This rail joins the front and rear corners of a quadcopter's frame and carries hopper, battery and folded arms. Positions are in mm aft of its mid-length and above its mid-height. Corner spigots of 25.5 x 55.5 mm enter 35 mm from shoulders at ±220, each held by upright M6 screws 10 and 25 mm from the shoulder; the corners are 60 mm high and plates lie flush over the joint. On top sit load cells at -155 and 95 (M4 at ±20, 8 mm lead spout between) and plungers at -30 and 163 (M4 at ±14, 4 mm inboard). Arm clips outside take M4 screws at -136 (heights -20, 8) and 136 (-8, 20). A battery guide inside takes M5 at 163 (±21). Bending reaches 295 N m, power leads run inside, and fertiliser gets everywhere. We need 300 a year.

The spigots and the 60 mm corners lead straight to a closed box of 60 x 30 x 2 mm, which leaves 0.25 mm of play round each spigot and a duct for the leads. In 6061-T6 its section modulus is 5,317 mm³, so 295 N m gives 55 MPa. At the edges of the holes it peaks at about three times that, some 165 MPa, still below the 240 MPa at which the alloy yields.

It is sawn to 440 mm from stock section, drilled in a jig and anodised. No machining of the profile is needed, and a bent rail is cheap to replace.

Units on top are screwed to rivet nuts in 6 mm holes, because a 2 mm wall holds too little thread. The clips and the guide carry their own threads. Their screws go through the near wall, and an 8 or 9 mm hole in the far wall lets head and key pass. A 9 mm hole under each load cell takes its lead spout.

CAD program (build123d, mm):

```python
"""Side rail right."""

from functools import cache
from build123d import *

UP = (0, 0, 1)
DOWN = (0, 0, -1)
CLEAR = {3: 3.4, 4: 4.5, 5: 5.5, 6: 6.6, 8: 8.4}  # ISO 273 clearance holes
SIDES = (1, -1)
BOX_W, BOX_H, BOX_WALL, BOX_R = 30, 60, 2, 1
RAIL_LENGTH = 440
SPIGOT_SCREWS = (10, 25)
CELL_SPREAD = 125
CELL_BOLT = 20
PLUNGER_BOLT = 14
CLIP_Y = 136
CLIP_BOLTS = (-8, 20)
GUIDE_Y = 163
GUIDE_BOLT_Z = 21
RIVET_NUT = {4: (6, 10), 5: (7, 12)}  # hole, length
HOPPER_Y = -30
CELL_Y = (HOPPER_Y - CELL_SPREAD, HOPPER_Y + CELL_SPREAD)


def rod(d, length, start, along=UP):
    return Solid.make_cylinder(d / 2, length, Plane(start, z_dir=along))


def holes(d, depth, mouths, along=DOWN):
    add([rod(d, depth, mouth, along) for mouth in mouths], mode=Mode.SUBTRACT)


def box_section(length, plane):
    with BuildPart() as box:
        with BuildSketch(plane):
            RectangleRounded(BOX_W, BOX_H, BOX_R)
            Rectangle(BOX_W - 2 * BOX_WALL, BOX_H - 2 * BOX_WALL, mode=Mode.SUBTRACT)
        extrude(amount=length / 2, both=True)
    return box.part


PLUNGER_BOLTS = [(-4, s * PLUNGER_BOLT) for s in SIDES]


@cache
def make_side_rail_right():
    with BuildPart() as rail:
        add(box_section(RAIL_LENGTH, Plane.XZ))
        holes(CLEAR[6], BOX_H, [(0, s * (RAIL_LENGTH / 2 - k), BOX_H / 2) for s in SIDES for k in SPIGOT_SCREWS])
        holes(RIVET_NUT[4][0], BOX_WALL, [(0, y + s * CELL_BOLT, BOX_H / 2) for y in CELL_Y for s in SIDES])
        holes(RIVET_NUT[4][0], BOX_WALL, [(x, y + across, BOX_H / 2) for y in (HOPPER_Y, GUIDE_Y) for x, across in PLUNGER_BOLTS])
        holes(9, BOX_WALL, [(0, y, BOX_H / 2) for y in CELL_Y])  # load cell leads
        for side, d, spots in ((1, 4, [(s * CLIP_Y, s * z) for s in SIDES for z in CLIP_BOLTS]), (-1, 5, [(GUIDE_Y, s * GUIDE_BOLT_Z) for s in SIDES])):
            holes(CLEAR[d], BOX_WALL, [(side * BOX_W / 2, y, z) for y, z in spots], (-side, 0, 0))
            holes(d + 4, BOX_WALL, [(-side * BOX_W / 2, y, z) for y, z in spots], (side, 0, 0))  # the screw's head passes the far wall
    return rail.part


result = make_side_rail_right()
```
